- Seals both open ends of a square electronics box on a robot: one piece between floor plate and shell, one between shell and lid.
- Datum: the box's centre line.
- Shell: 160 mm square outside, 4 mm wall, 6 mm outer corner radius.
- Four M6 screws run inside the shell from lid to floor, at ±68 mm both ways.
- The joint closes to a gap of 1.6 mm.
- Keep clear: 6 mm board spacers on the floor at ±52 mm both ways, and a cable window in the lid that spans ±56 mm by −50 to −14 mm.
- Oil mist and splashes; IP65. The lid comes off for service and the seal is used again.
- 800 a year, two in each robot.

A flat frame of 2 mm silicone sheet closes to the 1.6 mm gap, so it is squeezed by a fifth. Silicone recovers when the lid is lifted. The frame is laser-cut, which needs no tool and suits 800 a year.

The outside follows the shell. The rim is 8 mm wide, twice the wall, so the wall still lands on rubber if the frame shifts a little.

The screws pass inside the wall, so a plain 8 mm rim would leave them outside the seal's material. The opening therefore has 32 mm corner radii. These leave a web round each 6.6 mm hole, about 4 mm wide at its narrowest, which holds the frame in place while the box is closed. The opening still clears the spacers and the cable window, so the same piece serves both ends.

The frame alone can't give IP65 at the lid. The screws pass through the lid inside the line that the wall presses, so splashes would creep under bare heads and down the 6.6 mm holes into the box; the web can't stop them, as no wall presses it against the lid. The lid's designer is therefore asked for a bonded seal under the head of each of the four lid screws, 6.7 x 11 x 1 mm, which shuts that way in. IP65 depends on these four seals as much as on the frame. With them, the 140 mm screws still reach 5.8 mm into the floor.

The model, in CadQuery:

```python
"""Box gasket."""

import cadquery as cq

CLEARANCE = {3: 3.4, 4: 4.5, 5: 5.5, 6: 6.6, 8: 9, 10: 11, 12: 13.5, 16: 17.5, 20: 22, 24: 26}
GASKET = 2


def grid(xs, ys):
    return tuple((x, y) for x in xs for y in ys)


BOX_SIDE = 160
BOX_LID_BOLTS = grid((-68, 68), (-68, 68))

# one under the shell and one under the lid
opening = (
    cq.Workplane("XY")
    .rect(BOX_SIDE - 2 * 8, BOX_SIDE - 2 * 8)
    .extrude(GASKET)
    .edges("|Z")
    .fillet(32)
)
gasket = (
    cq.Workplane("XY")
    .rect(BOX_SIDE, BOX_SIDE)
    .extrude(GASKET)
    .edges("|Z")
    .fillet(6)
    .cut(opening)
    .faces(">Z")
    .workplane(origin=(0, 0, GASKET))
    .pushPoints(BOX_LID_BOLTS)
    .hole(CLEARANCE[6])
)

result = gasket
```
